- Lines a recess in a vehicle's skirt, where staff reach the battery isolator, a charging socket and two small fittings. It keeps dirt and fingers out of the space behind.
- Datum: the front face of a steel bracket; x and y from the recess's centre, x to the right and y up as seen from inside the vehicle.
- The skirt panel's inner face is 46 mm in front. Its opening is 234 x 110 mm with 5 mm corners, and the panel comes off separately.
- Isolator and socket sit behind the bracket at (-65, 0) and (15, 0). Their noses are 44 mm in diameter. Each is held from the front by two M6 screws, at (-22, -22) and (22, 22) from its centre.
- Two fittings for 22.3 mm holes are at (78, ±26).
- No load but hands and tools. Only 20 a year, so no mould.

Twenty a year rules out a mould, and a folded steel box would need welded corners. I print the cup in PA12 by laser sintering and dye it black. Printing also gives the rounded corners and all the holes in one step.

The inside is 234 x 110 mm with 5 mm corners, the same as the skirt's opening, so no ledge shows. Walls and floor are 3 mm, which makes it 240 x 116 mm outside. It is 45 mm deep and ends 1 mm behind the panel, which can then come off without rubbing.

The floor lies on the bracket and repeats its pattern: two 45 mm holes for the noses, four of 6.6 mm for the screws and two of 22.3 mm. The screws and fittings that hold the units clamp the cup as well, so it needs no fasteners of its own.

The part in CadQuery (millimetres):

```python
"""Service cup. Shuts the gap from the bracket to the skirt, which comes off in front of it.
The bracket's front face is z = 0 and +Z points into the vehicle, so the finished cup's mouth is at z = -45."""

import cadquery as cq

PANEL_T = 3
CUP_WALL = 3
BUTTON_HOLE = 22.3  # IEC 60947-5-1
SERVICE = (240, 116)
SERVICE_DEPTH = 49
SERVICE_UNITS, SERVICE_BUTTONS = [(-65, 0), (15, 0)], [(78, -26), (78, 26)]  # isolator, charging socket; pendant socket, reset button
UNIT_NOSE, UNIT_FEET = 44, [(-22, -22), (22, 22)]
CLEAR = {3: 3.4, 4: 4.5, 5: 5.5, 6: 6.6, 8: 9, 10: 11, 12: 13.5, 16: 17.5, 20: 22}


def rounded_block(size, r, top, bottom):
    return (
        cq.Workplane("XY", origin=(0, 0, top))
        .rect(*size)
        .extrude(bottom - top)
        .edges("|Z")
        .fillet(r)
    )


def cup(size, depth, r):
    """Its mouth is z = -depth."""
    inside = [v - 2 * CUP_WALL for v in size]
    return rounded_block(size, r + 1, 0, -depth).cut(rounded_block(inside, r, -CUP_WALL, -depth))


SERVICE_UNIT_SCREWS = [(x + u, y + v) for x, y in SERVICE_UNITS for u, v in UNIT_FEET]

depth = SERVICE_DEPTH - PANEL_T - 1
result = cup(SERVICE, depth, 5)
for points, d in ((SERVICE_UNITS, UNIT_NOSE + 1), (SERVICE_UNIT_SCREWS, CLEAR[6]), (SERVICE_BUTTONS, BUTTON_HOLE)):
    result = result.faces(">Z").workplane(origin=(0, 0, 0)).pushPoints(points).hole(d)
```
